- Sits between the head of an M6 adjusting screw and a coil spring that pushes on a swinging arm.
- Datum: the arm's face. The spring is 14 mm outside and 11 inside, with 10 working coils of 1.5 mm wire and a closed one at each end, 44 long when free, and works at 32 mm with 32 N.
- The screw runs through the middle of the spring and on through the arm, which has an 8.5 mm hole. Its hexagon head is 10 mm across flats.
- A hand can pull the arm back against the spring, to lift a pinion out of its rack. The arm must be stopped when its face has come about 10 mm nearer; its pinion is then 0.6 mm clear.
- The spring must not buckle or rub on the screw's thread.
- 800 a year.

One turned piece can do three jobs here: carry the spring's end, guide its coils and stop the arm. It is free-cutting steel, turned and bored in one chucking, then blackened.

The flange is 15 mm across and 2 thick, just wider than the spring, and rests under the screw's head. The sleeve is 10.5 mm, which leaves 0.5 mm in the spring's 11 mm bore: enough to slide, too little to buckle.

The sleeve's length sets the stop. With the spring at 32 mm, a sleeve of 21.7 ends 10.3 mm before the arm. The spring is then pressed to 21.7 mm and pushes with 59 N, and the coils are still open.

The bore of 6.2 slides on the M6 screw and keeps the thread away from the spring. The wall left is 2.15 mm, ample for a pull by hand.

CAD program (CadQuery, mm):

```python
"""Spring seat. The sleeve guides the spring, and stops the arm when the pinion is clear of the rack.

The origin is in the middle of the flange's face under the screw's head, 34 mm from the arm's face
with the spring at 32 mm; +Z points to the arm.
"""

import cadquery as cq

SPRING_D = 14
SEAT_T = 2
SEAT_L = 21.7
SEAT_D = 10.5
SEAT_BORE = 6.2

result = (
    cq.Workplane("XY")
    .circle((SPRING_D + 1) / 2)
    .circle(SEAT_BORE / 2)
    .extrude(SEAT_T)
    .union(
        cq.Workplane("XY")
        .circle(SEAT_D / 2)
        .circle(SEAT_BORE / 2)
        .extrude(SEAT_T + SEAT_L)
    )
)
```
